On each rear leg of a spraying drone, a hose tee splits the spray line to two nozzles. It needs a holder on the leg, so that hoses at 3.5 bar don't drag it about.

The leg is a plain round tube, 20 mm in diameter; its lower end is open while the machine is being built. The tee stands parallel to the leg, behind it. Its body is a block 14.6 mm square. Below the block comes a round barrel, 14 mm in diameter, plain from 7 to 20 mm below the tee's centre, and then a release ring that fingers must reach. The tee weighs 11 g and has to come out for cleaning.

Nothing else is within 40 mm behind the leg. Vibration, chemicals and sun are constant. Two on each machine, 4,000 a year.

The load is small and the holder must grip two round things without marking them, so I make it one elastic piece: two closed rings joined by a web, moulded in TPU.

Both bores are 2.5 per cent under size, 19.5 mm for the leg and 13.65 mm for the tee's barrel. That stretch is the whole fastening. The clip can be slid up the leg during the build, and the tee pulls out of its ring by hand.

The rings' centres are 22 mm apart. The tee's block then clears the leg by 22 - 10 - 7.3 = 4.7 mm, and the 6 mm wide web fills the space between the rings. The clip is 6 mm thick, so it fits on the 13 mm of plain barrel and leaves the release ring free. The ring walls are 1.6 mm or slightly more. With one profile all through, the mould parts in the middle and needs no slides.

The part in build123d (millimetres):

```python
"""Leg clip."""

from build123d import *

CUT = Mode.SUBTRACT
SOFT_FIT = 0.975  # of its seat, for what is stretched on
GEAR_D = 20
HOSE_D = 8
HOSE_DROP = 22


def outline(points, inset=0, radius=0):
    with BuildSketch() as shape:
        Polygon(*points, align=None)
        if inset:
            offset(amount=-inset, kind=Kind.INTERSECTION)
        if radius:
            fillet(shape.vertices(), radius)
    return shape.sketch


def rect(x0, x1, y0, y1, radius=0):
    return outline([(x0, y0), (x1, y0), (x1, y1), (x0, y1)], radius=radius)


tube = GEAR_D
hose = SOFT_FIT * (HOSE_D + 6)
apart = HOSE_DROP

with BuildSketch() as rings:
    Circle(tube / 2 + 1.6)
    add(rect(-3, 3, -apart, 0))
    with Locations((0, -apart)):
        Circle(hose / 2 + 1.6)
        Circle(hose / 2, mode=CUT)
    Circle(SOFT_FIT * tube / 2, mode=CUT)
with BuildPart() as clip:
    extrude(rings.sketch, 3, both=True)

result = clip.part
```
